Washer water at 3 bar has to pass up the middle of a wiper drive's swinging hollow shaft, through a tube that doesn't turn. Measured up from the seat in the plastic hose elbow, which grips the tube in a 5.92 mm bore over the first 3.6 mm, there is an O-ring for a 6 mm tube just above the grip, then the shaft's 6.5 mm bore, a second such ring at about 54 mm, and at 57 mm the outlet, where a nozzle's rubber face seal lands between 6 and 8.5 mm diameter. The turning disc round the outlet has a recess 10.8 mm wide and 1.3 mm deep; the passage must stay over 2 mm, and 150,000 tubes are wanted yearly.

Brass doesn't rust in washer water and gives the O-rings a smooth face. The flange is cold-headed and the tube then drilled through from its foot, which wastes less brass than turning the whole length down from flange size.

The outside is 6 mm, set by the rings; it leaves 0.25 mm to the turning shaft. The bore is 4 mm. The 1 mm wall is there for handling and pressing in, as 3 bar stresses it by only 0.6 MPa.

At the outlet I put a flange 9.4 mm wide and 1 mm thick. With the mouth rounded to 0.6 mm, it is flat from 5.2 to 9.4 mm, so the nozzle's seal lies wholly on it. In the disc's recess it has 0.7 mm to the side and 0.3 mm below, and never rubs. The foot is chamfered 0.4 mm to enter elbow and ring.

The model, in CadQuery:

```python
"""Washer tube."""

import cadquery as cq

DISC_HUB_Z = 62.5
TUBE_D, TUBE_WALL, TUBE_Z, FLARE_D, FLARE_T, MOUTH_R = 6, 1, 5.5, 9.4, 1, 0.6

bore, outside, top = TUBE_D / 2 - TUBE_WALL, TUBE_D / 2, DISC_HUB_Z - TUBE_Z

result = (
    cq.Workplane("XZ")
    .moveTo(bore, 0)
    .lineTo(outside - 0.4, 0)
    .lineTo(outside, 0.4)
    .lineTo(outside, top - FLARE_T)
    .lineTo(FLARE_D / 2, top - FLARE_T)
    .lineTo(FLARE_D / 2, top)
    .lineTo(bore + MOUTH_R, top)
    .tangentArcPoint((bore, top - MOUTH_R), relative=False)
    .close()
    .revolve(360, (0, 0, 0), (0, 1, 0))
)
```
